Under the floor of a small robot, a fixed wheel axle is drawn up against this packing piece, which fills the space between them. Measured from the axle's centreline at the middle of the clamp, with x outward along the axle, the floor's underside is 12 mm up and the axle's flat, 10.5 mm wide, is 6 mm up. The flat runs from x = -21 to x = 21, where the axle's full round begins and stops against the end of this piece. Four M6 bolts pass at (±10, ±22), a button screw head 10.5 mm across and 3.3 mm high hangs from the floor at (11, 0), and the turning wheel begins at x = 27. The flat presses with about 4 kN; ten pieces are needed a year, for indoor use.

The space is 12 - 6 = 6 mm, a stock sheet thickness, so the part can be cut from sheet with both faces left as rolled. I laser cut it from 6061-T6 and tumble it, because a burr on either face would tilt the axle.

The plate is 42 mm along the axle and 60 mm across. It ends 6 mm short of the wheel and leaves metal outside all four 6.6 mm bolt holes.

A 12 mm hole at (11, 0) clears the screw head, which is lower than the plate is thick. The hole takes some of the flat's bearing length. The remaining 30 mm still gives 4,000 / (10.5 x 30) = 13 MPa, far below what the aluminium stands.

The model, in FreeCAD:

```python
"""Axle seat. z = 0 is its lower face, on the axle's flat, 6 mm above the axle's centreline."""

import FreeCAD as App
import Part
from FreeCAD import Vector

BASE_T = 4
BASE_Z = 93  # the robot floor's upper face, above the ground
WHEEL_POST_X = 170
NOTCH_X = 180
CLEARANCE = {3: 3.4, 4: 4.5, 5: 5.5, 6: 6.6}  # ISO 273 medium
TYRE_D = 154
AXLE_Z = TYRE_D / 2
FLAT = 6
CLAMP_L = 42
CLAMP_W = 60
SEAT_T = BASE_Z - BASE_T - AXLE_Z - FLAT
CLAMP_X = NOTCH_X - CLAMP_L / 2
CLAMP_BOLTS = [(x, y) for x in (-10, 10) for y in (-22, 22)]
HEAD_ROOM_D, PLATE_CORNER_R = 12, 4
length = CLAMP_L
width = CLAMP_W
thickness = SEAT_T
bolts = CLAMP_BOLTS
size = 6
head_at = (WHEEL_POST_X - CLAMP_X, 0)

plate = Part.makeBox(length, width, thickness, Vector(-length / 2, -width / 2, 0))
corners = [e for e in plate.Edges if e.BoundBox.ZLength > thickness / 2]
plate = plate.makeFillet(PLATE_CORNER_R, corners)

holes = [Part.makeCylinder(CLEARANCE[size] / 2, thickness + 2, Vector(x, y, -1)) for x, y in bolts]
holes.append(Part.makeCylinder(HEAD_ROOM_D / 2, thickness + 2, Vector(*head_at, -1)))
plate = plate.cut(holes)

result = plate
Part.show(result)
```
